Please design the wheel axle of a 130 g toy robot. Positions are distances from its middle, alike on both sides unless noted.

Two hangers with 5.0 mm bearing holes stand from 20.8 to 26.0. On the left, a drive gear with a 4.84 mm hexagonal bore sits from 4.6 to 9.3; it needs a stop at 4.6, on the side of the middle. A sleeve slips over that stop and has slots 2.2 mm wide for it. A second sleeve, from 9.3 to 17.7, holds the gear's other side. Both sleeves grip the axle with hexagonal bores of 4.78. Loose spacers bored 4.75 fill 26.2 to 38.

Each wheel offers a round seat of 4.685 from 38 to 41, a hexagon of 4.02 from 41 to 46.4, and a 4.0 mm hole from 48.5 to 54. In that hole a ring narrows it to 3.3 between 51.0 and 51.5. Children push the wheels on and pull them off.

The drive gives up to 8 mN m. A child's hand puts 10 N on each wheel, at 51.25. 200,000 a year.

The hand load sizes this axle, since the drive's 8 mN m is small. It bends the axle most at the hanger's outer face: 10 N x 25.25 mm on a 4.7 mm round gives 25 MPa. Acetal takes that, runs dry in the hangers and springs well enough for a snap, so one moulding does all three jobs.

The middle is a 4.8 mm hexagon, 41.2 long, which drives the gear. Its ends are shoulders that keep the axle between the hangers with 0.2 mm of play on each side. Two lugs 1.8 mm wide stop the gear and pass through the sleeve's slots.

The journals stay at 4.7 mm up to 41, inside the wheel's seat. Only there does the 4.0 mm driving hexagon begin. Beyond it, two prongs, 5 mm long from root to barb, snap behind the ring. Each bends 0.325 mm, a strain of about 2%.

The axle lies in the mould's parting with its slots along the draw, so no slides are needed.

CAD program (FreeCAD, mm):

```python
"""Hex axle along z, its middle at z = 0 and its left side at negative z. Its shoulders lie between the hangers, and two lugs stop the gear toward the middle.
Each journal runs on at full size into the wheel's round seat; behind it a solid hexagon drives the wheel, and beyond that two prongs snap behind the ring in the wheel's hole."""

import math
import FreeCAD as App
import Part
from FreeCAD import Vector

HOLE = 4.0
END_PLAY = 0.2
SEAT = 2.7  # the straight length of a deep hole
CATCH, SNAP_PLAY = 0.35, 0.05  # how far a barb reaches out; its play
WAIST, WAIST_LAND = HOLE - 2 * CATCH, 0.5  # the ring in a hole that a barb snaps behind
THICK = 5.5  # the length of the wheel's 4.0 mm hole
RING_X = 54.0
HUB_THICK = 5.0
HUB_BOSS_LENGTH = 5.5
HUB_HEX = 4.0
HUB_SEAT = 3.0
HUB_HEX_LENGTH = 2 * SEAT
HUB_X = RING_X - THICK
SLOT = 1.0
BARB_LENGTH = 1.4
BODY_X = 20.8
AXLE_HEX, JOURNAL, AXLE_LUG = 4.8, 4.7, (1.8, 0.8, 1.5)  # AXLE_LUG: width, height, length
AXLE_GEAR_X = -4.6
AXLE_STEP_X = HUB_X - HUB_THICK - HUB_BOSS_LENGTH + HUB_SEAT
AXLE_BARB_X = HUB_X + THICK / 2 + WAIST_LAND / 2 + SNAP_PLAY


def hexagon(flats, start, end, turn=0):
    """A hexagonal bar along z, with a corner on +x before it is turned."""
    r = flats / 2 / math.cos(math.radians(30))
    angles = [math.radians(turn + 60 * i) for i in range(6)]
    points = [Vector(r * math.cos(a), r * math.sin(a), start) for a in angles]
    return Part.Face(Part.makePolygon(points + points[:1])).extrude(Vector(0, 0, end - start))


def rod(d, start, end, lead):
    """A pin along z, with a lead-in at its end."""
    pin = Part.makeCylinder(d / 2, end - start - lead, Vector(0, 0, start))
    return pin.fuse(Part.makeCone(d / 2, d / 2 - lead, lead, Vector(0, 0, end - lead)))


def barb(d, root, tip):
    """Half a snap head up z that reaches CATCH beyond the diameter d along +x, and passes d when it is bent in."""
    r = d / 2
    head = Part.makeCylinder(r, tip - root - 2 * CATCH, Vector(CATCH, 0, root + CATCH)).multiFuse([
        Part.makeCone(r - CATCH, r, CATCH, Vector(CATCH, 0, root)),
        Part.makeCone(r, r - CATCH, CATCH, Vector(CATCH, 0, tip - CATCH)),
    ])
    return head.common(Part.makeBox(d, 2 * d, tip - root + 2, Vector(SLOT / 2, -d, root - 1)))


shoulder, drive_end, tip = BODY_X - END_PLAY, AXLE_STEP_X + HUB_HEX_LENGTH, AXLE_BARB_X + BARB_LENGTH
prongs, (lug_width, lug_height, lug_length) = WAIST - SNAP_PLAY, AXLE_LUG

journal = rod(JOURNAL, shoulder, AXLE_STEP_X, 0.15)
drive = hexagon(HUB_HEX, AXLE_STEP_X, drive_end, 30).common(rod(JOURNAL, AXLE_STEP_X, drive_end, 0.6))
slot = Part.makeBox(SLOT, 2 * HUB_HEX, tip - drive_end, Vector(-SLOT / 2, -HUB_HEX, drive_end + 0.1))
stem = Part.makeCylinder(prongs / 2, AXLE_BARB_X - drive_end, Vector(0, 0, drive_end)).cut(slot)
head = barb(prongs, AXLE_BARB_X, tip)
other_head = head.rotated(Vector(0, 0, 0), Vector(0, 0, 1), 180)
axle_end = journal.multiFuse([drive, stem, head, other_head])

lug_reach = AXLE_HEX / 2 + lug_height
lugs = Part.makeBox(lug_width, 2 * lug_reach, lug_length, Vector(-lug_width / 2, -lug_reach, AXLE_GEAR_X))

body = hexagon(AXLE_HEX, -shoulder, shoulder)
result = body.multiFuse([
    axle_end,
    axle_end.mirror(Vector(0, 0, 0), Vector(0, 0, 1)),
    lugs,
]).removeSplitter()
Part.show(result)
```
